Job: close the lower end of a handrail post's sliding tube and hold the drive nut there.

- Tube: steel, 63 mm square outside, 1.5 mm wall, 3 mm outer corners; the plate may not stand out beyond it, as the tube slides through a close collar
- Nut: bronze, body 28 mm in diameter and 36 long, pointing up into the tube; its 48 x 10 mm flange has four 5.5 mm holes on a 38 mm circle, on the square's diagonals
- A 10 mm plastic guide lies between the flange and this part
- Screws: M5 x 25, put in from below; nobody can reach inside the tube
- Load along the tube: 1.31 kN down, 0.31 kN up
- Torque of the lead screw on the nut: 2.7 N m, the motor's rating

The nut must be replaceable. 400 are needed a year.

Since nobody can hold a nut inside the tube, the plate itself must carry the threads. Flange and guide use 20 mm of each screw and leave 5. A 6 mm plate takes all of that, one full diameter of M5, and the screw's end stays inside it.

The outline repeats the tube's: 63 mm square with 3 mm corners. It is welded to the tube's end, and once the seam is ground flush it adds nothing to the sliding size. A 28.2 mm hole lets the nut's body through with 0.2 mm of play.

The downward load presses plate, guide and flange together and doesn't pull on the screws. Of the load along the tube they see only the upward 0.31 kN, under 80 N each. They also keep the nut from turning: 2.7 N m at a radius of 19 mm puts 36 N across each, which is little for an M5.

I laser-cut it from S235, which welds readily to the tube, then drill and tap the four holes. It is coated with the tube, with the threads and the middle hole plugged: the coat would clog the threads, and take 0.14 mm of the nut's 0.2 mm of play.

The model, in CadQuery:

```python
"""Nut plate."""

import cadquery as cq

POST_INNER = (63, 63, 1.5, 3)
NUT_PLATE_T = 6
POST_NUT = (28, 36)
POST_NUT_PCD = 38


plate = (
    cq.Workplane("XY")
    .box(*POST_INNER[:2], NUT_PLATE_T, centered=(True, True, False))
    .edges("|Z")
    .fillet(POST_INNER[3])
    .faces(">Z")
    .workplane(origin=(0, 0, NUT_PLATE_T))
    .hole(POST_NUT[0] + 0.2)
    .polarArray(POST_NUT_PCD / 2, 45, 360, 4)
    .hole(5)
)

result = plate
```
